The last piece of a robot arm: it turns with the wrist's output and carries the tool.

Datum: the seam under the output ring, z toward the tool.

- Wrist output: 52 mm diameter up to z = 8, then 50.5 mm to its end at z = 11. Seven radial M3 threads at z = 5.5, every 45° with 90° left out.
- The arm below is 62 mm across. A stretched rubber band, 7 mm wide, must cover the screw heads.
- Tools: 20 mm pilot, six M4 on a 49 mm circle from 0°, face at z = 26. A 3 mm dowel, 10 mm long, at 270° on that circle clocks them through their 5 mm flange.
- An M8 × 1 panel socket for the tool's lead at 90°, z = 18, pointing outward.
- Inside, a coil of leads 34 mm across winds and unwinds between z = 14 and 18.
- Load: 5 kg on the tool face, 20 N m peak about the axis.
- 300 a year.

Nearly everything here is round about one axis, so I turn it from 6061, then drill, tap and anodise it. Pilot and ring seat are concentric without a separate locating step.

The wrist's output slides into a 52.03 mm seat that ends at z = 11. Seven countersunk M3 at 1.8 kN each hold 7 × 1,800 × 0.2 × 0.026 = 65 N m by friction, over three times the peak. Their heads lie in the floor of a groove 7 mm wide and 1 mm deep, where the band covers them.

Above the seat a 40 mm room leaves the coil 3 mm all round. It also leaves a ring from 40 to 58 mm diameter for the tool's M4 threads, which run 10 mm deep with 2.5 mm of metal on either side. A 3 mm web carries the 20 mm pilot bore.

The socket's M8 × 1 thread breaks into the room between two M4 holes, and the dowel hole lies opposite. The dowel is pressed in at 2.99 mm. The edges that a hand meets are broken.

CAD program (build123d, mm):

```python
"""Tool flange."""

import math
from dataclasses import dataclass
from build123d import *

LEAD = 0.3  # lead-in chamfer of small seats
EDGE_BREAK = 0.3  # on cut edges that a hand meets
SLIP = 0.03  # play of the wrist's output in its seat, added to the bore
CLEAR = {2: 2.4, 2.5: 2.9, 3: 3.4, 4: 4.5, 5: 5.5, 6: 6.6, 8: 9, 10: 11}  # clearance holes
SUNK = 2.24  # ISO 10642 head over thread
FLIP = Rot(180, 0, 0)
SEAM = 0.25  # half the gap between two links
FLANGE = 3
ENCODER_HUB = 2
BEARING_WIDTH = 4
CAM_LIP = 1
WINDING = 3
SPACER = 1.5
ROW, ROW_SCREW, ROW_GAP = 5.5, (3, 8), 90  # from the seam to each row of radial screws; the place left out clocks the flange
FACE_DOWEL = (3, 10)
DOWEL_SEAT = 2.99
SOLENOID_LENGTH = 8
STAR_THICK = 1.5
CLUTCH_FLANGE = 0.8
FRICTION_WASHER = 0.5
FLAT_STAR_RISE = 3.2
BAND = 7
BAND_GROOVE = 1


@dataclass(frozen=True)
class Size:
    """One of the three joint sizes."""
    name: str
    tube: float  # outside of the link
    module: float  # outside of the reducer
    gear: float  # pitch circle of the ring gear
    face: float  # output face above the seam
    reducer: float  # end of the reducer
    stator: float
    air_gap: float
    stack: float
    tie_circle: float
    tie_screw: int
    cup: float  # rear housing and board
    chamber: float
    leads: float  # radius at which the motor leads pass the rear housing
    flat_brake: bool
    frame: int
    ratio: int
    motor_torque: float
    torque: int
    row_pitch: int  # degrees between the radial screws, which carry the torque between reducer and link
    face_screws: tuple  # angles of the screws on a pitch joint's output face, each between two radial screws
    face_dowels: tuple  # and of its dowels
    flange_angle: float  # of the two screws that hold the output shaft
    hub_turn: float  # of that face in the next link's hub, where two screws flank the cable way

    rim = property(lambda s: s.module - 1.5)
    bolts = property(lambda s: s.module - 7.5)
    groove = property(lambda s: s.tube - 2 * BAND_GROOVE)
    cam = property(lambda s: s.face - FLANGE - 1.5)  # top of the wave generator, above the seam
    nose = property(lambda s: s.cam - CAM_LIP)  # top of the motor shaft
    front_bearing = property(lambda s: s.reducer + 3.5)
    stack_start = property(lambda s: s.front_bearing + BEARING_WIDTH + 1)
    stack_end = property(lambda s: s.stack_start + s.stack)
    rear_bearing = property(lambda s: s.stack_end + SPACER + BEARING_WIDTH)
    plate = property(lambda s: s.stack_end + WINDING + 1)
    housing_end = property(lambda s: s.plate + 1.5)
    floor = property(lambda s: s.plate + 3)
    tie_seat = property(lambda s: s.housing_end + 3)
    star = property(lambda s: s.floor + (FLAT_STAR_RISE if s.flat_brake else SOLENOID_LENGTH + 0.5))
    encoder = property(lambda s: s.star + STAR_THICK + FRICTION_WASHER + CLUTCH_FLANGE)
    tail = property(lambda s: s.encoder if s.flat_brake else s.encoder + ENCODER_HUB)
    stem_end = property(lambda s: s.tail + 0.5 + ENCODER_HUB)
    board = property(lambda s: s.stem_end + 2)
    board_circle = property(lambda s: (s.cup + s.chamber) / 2)


SMALL = Size("Small", 62, 52, 35, 11, 11, 40, 29, 12, 46, 35, 50, 38, 17, True, 14, 80, 0.17, 10, 45, (22.5, 112.5, 202.5, 292.5), (157.5,), 67.5, 22.5)
LINKS = (140.5, 100, 146, 110, 125, 85, 118)  # foot to the J1 seam, then from seam to axis to seam
TOOL_FACE = 144 - LINKS[6]
SINK = 0.2  # screw heads lie this far under the bands
TOOL, TOOL_BOLTS, TOOL_PILOT, TOOL_ROOM, TOOL_SOCKET, TOOL_THREAD = 58, 49, 20, 40, 18, 10  # tool face: six M4 on a 49 circle
TOOL_DOWEL = 270  # its angle on that circle
ADAPTER_FLANGE = 5


def outline(points, plane=Plane.XZ):
    """A closed polygon as a sketch; on XZ it is the half section (radius, z) of a turned piece."""
    with BuildSketch(plane) as sketch:
        with BuildLine():
            Polyline(*points, close=True)
        make_face()
    return sketch.sketch


def broken(corners):
    """A half section from corners (radius, z) or (radius, z, chamfer)."""
    points = []
    for before, corner, after in zip([corners[-1], *corners], corners, [*corners[1:], corners[0]]):
        if len(corner) == 2:
            points.append(corner)
            continue
        for other in (before, after):
            way = (Vector(*other[:2]) - Vector(*corner[:2])).normalized() * corner[2]
            points.append((corner[0] + way.X, corner[1] + way.Y))
    return points


def polar(radius, angle):
    return radius * math.cos(math.radians(angle)), radius * math.sin(math.radians(angle))


def bolt_circle(diameter, count, start=0):
    return [polar(diameter / 2, start + k * 360 / count) for k in range(count)]


def radial(diameter, z, count, start=0):
    """Places round a tube, each with its z axis pointing outward."""
    return [Rot(0, 0, start + k * 360 / count) * Pos(diameter / 2, 0, z) * Rot(0, 90, 0) for k in range(count)]


def row_places(s, side, diameter):
    """The radial screws on the output side (1) or the fixed side (-1) of a seam, where they cross that diameter."""
    return [radial(diameter, side * ROW, 1, angle)[0] for angle in range(0, 360, s.row_pitch) if angle != ROW_GAP]


def tap(threads):
    """Cuts tapped holes, each (diameter, place of its mouth, depth), into the piece being built."""
    add([Solid.make_cylinder(d / 2, depth, Plane(at * FLIP)) for d, at, depth in threads], mode=Mode.SUBTRACT)


def turned(section, at=Location()):
    """A half section revolved, as a solid to add or to cut with."""
    with BuildPart() as solid:
        revolve(outline(section), Axis.Z)
    return at * solid.part


def screw_row(s, side, at=Location()):
    """The heads of a row's screws, in the floor of its band's groove."""
    return [at * place for place in row_places(s, side, s.groove - 2 * SINK)]


def sink_row(s, side, at=Location()):
    """Cuts a band's groove, and the countersunk holes in it, into the link being built."""
    head, shank, low, high = SUNK * ROW_SCREW[0] / 2, CLEAR[ROW_SCREW[0]] / 2, side * ROW - BAND / 2, side * ROW + BAND / 2
    add(turned([(s.groove / 2, low), (s.tube / 2 + 2, low), (s.tube / 2 + 2, high), (s.groove / 2, high)], at), mode=Mode.SUBTRACT)
    hole = turned([(0, 1), (head, 1), (head, 0), (shank, shank - head), (shank, -5), (0, -5)])
    add([place * hole for place in screw_row(s, side, at)], mode=Mode.SUBTRACT)


def groove_edges(link, s, z):
    """The two rims of a band's groove round the z axis, with its middle at z."""
    rims = link.edges().filter_by(GeomType.CIRCLE).filter_by_position(Axis.Z, z - BAND / 2 - 0.1, z + BAND / 2 + 0.1)
    return [edge for edge in rims if math.isclose(edge.radius, s.tube / 2)]


def tool_flange_section():
    s, seat = SMALL, (SMALL.module + SLIP) / 2
    return broken([(TOOL_PILOT / 2, TOOL_FACE, 0.5), (TOOL / 2, TOOL_FACE, 0.5), (TOOL / 2, s.face + 2), (s.tube / 2, s.face), (s.tube / 2, SEAM, EDGE_BREAK), (seat, SEAM, LEAD),
                   (seat, s.face), (TOOL_ROOM / 2, s.face), (TOOL_ROOM / 2, TOOL_FACE - FLANGE), (TOOL_PILOT / 2, TOOL_FACE - FLANGE)])


def tool_socket_place():
    return radial(TOOL, TOOL_SOCKET, 1, 90)[0]


with BuildPart() as flange:
    revolve(outline(tool_flange_section()), Axis.Z)
    tap([(4, Pos(*p, TOOL_FACE), TOOL_THREAD) for p in bolt_circle(TOOL_BOLTS, 6)] + [(8, tool_socket_place(), 11)])
    with Locations((*polar(TOOL_BOLTS / 2, TOOL_DOWEL), TOOL_FACE)):
        Hole(DOWEL_SEAT / 2, FACE_DOWEL[1] - ADAPTER_FLANGE + 1)
    sink_row(SMALL, 1)
    chamfer(groove_edges(flange, SMALL, ROW), EDGE_BREAK)

result = flange.part
```
